- Job: in a two-speed gearbox, this shaft takes torque from either of two loose gears through a sliding dog and drives a bevel pinion. 400 a year.
- Datum: distances along the shaft from the bevel gears' common point.
- Bevel pinion: bore 8 mm, back at 25.8 mm, with a 3 mm cross pin at 23.2 mm.
- Ball bearings: 8 × 22 × 7 from 26 to 33 mm; 6 × 13 × 5 from 64 to 69 mm.
- Loose gears: bushes of 9 mm bore, at 33.1 to 39.1 mm and 57.9 to 63.9 mm. They must not drift toward the dog.
- Dog: 12.4 mm long with its claws, hexagon bore 10 mm across flats. Its middle moves from 45.5 to 51.5 mm under no load.
- Torque: 5.3 N m at most, either way.
- Dry, greased case.

Bushes and a dog slide on this shaft, so it needs a hard skin over a tough core: 16MnCr5, turned, case-hardened and ground on its seats.

The diameters fall toward both ends, so every part can be slid on. A hexagon 9.9 mm across flats fills the space between the two bushes. It carries the dog with 0.1 mm of play, and its ends are the shoulders that keep the loose gears in place, with 0.1 mm to spare. Next come the 8.95 mm seats for the bushes, then 8 mm for the front bearing and pinion, and 6 mm for the rear bearing.

The weakest section is the 8 mm end where the 3 mm pin crosses it. Its torsion modulus there is about 68 mm³, so 5.3 N m gives 5300/68 = 78 MPa of shear. The pinion also overhangs its bearing. The middle of its teeth lies at 16.9 mm, on a radius of 8.4 mm, so they push with 5300/8.4 = 630 N and bend this section with 630 × (23.2 − 16.9) = 4000 N mm. Across the hole its bending modulus is only about 18 mm³, which gives 4000/18 = 220 MPa. Together that is √(220² + 3 × 78²) = 260 MPa, under half of the core's yield strength of about 600 MPa. But the bending reverses at every half turn, and the hole's edge raises it about 1.8 times, to 220 × 1.8 = 400 MPa. The core alone bears about 450 MPa of such bending, half its tensile strength of about 900 MPa, and the hard skin bears more. So the shaft lasts at full torque, but with little to spare here. The pin passes pinion and shaft together, so the pinion needs no keyway, which would leave little metal under its teeth.

The model, in FreeCAD:

```python
"""Layshaft."""

import math
import FreeCAD as App
import Part
from FreeCAD import Vector

SLIP = 0.05  # play of a slip fit, taken off the shaft
LEAD = 0.3  # lead-in chamfers
PINION_BEARING = (8, 22, 7)  # 608
THRUST_BEARING = (6, 13, 5)  # 686
DRIVE_HEX = 10
BEVEL_PIN_Y = 23.2
UPRIGHT_Y = (24.9, 33)
BULKHEAD_Y = (64, 70)
LOW_Y = (33.6, 39.1)
HIGH_Y = (57.9, 63.4)
FREE_SEAT = 8.95
Y = Vector(0, 1, 0)


def polar(radius, degrees):
    return radius * math.cos(math.radians(degrees)), radius * math.sin(math.radians(degrees))


def spun(points):
    corners = [Vector(r, 0, z) for r, z in points]
    face = Part.Face(Part.makePolygon(corners + corners[:1]))
    return face.revolve(Vector(0, 0, 0), Vector(0, 0, 1), 360)


def hexagon(flats, z):
    corners = [Vector(*polar(flats / math.sqrt(3), 60 * k), z[0]) for k in range(6)]
    face = Part.Face(Part.makePolygon(corners + corners[:1]))
    return face.extrude(Vector(0, 0, z[1] - z[0]))


start = 14
end = BULKHEAD_Y[0] + THRUST_BEARING[2]
pinion_r = PINION_BEARING[0] / 2
seat_r = FREE_SEAT / 2
thrust_r = THRUST_BEARING[0] / 2

shaft = spun([
    (0, start),
    (pinion_r - LEAD, start),
    (pinion_r, start + LEAD),
    (pinion_r, UPRIGHT_Y[1]),
    (seat_r, UPRIGHT_Y[1]),
    (seat_r, BULKHEAD_Y[0] - LEAD),
    (seat_r - LEAD, BULKHEAD_Y[0]),
    (thrust_r, BULKHEAD_Y[0]),
    (thrust_r, end - LEAD),
    (thrust_r - LEAD, end),
    (0, end),
])
shaft = shaft.fuse(hexagon(DRIVE_HEX - 2 * SLIP, (LOW_Y[1] + 0.1, HIGH_Y[0] - 0.1))).removeSplitter()
pin_hole = Part.makeCylinder(3 / 2, 2 * PINION_BEARING[0], Vector(0, -PINION_BEARING[0], BEVEL_PIN_Y), Y)
shaft = shaft.cut(pin_hole)

result = shaft
Part.show(result)
```
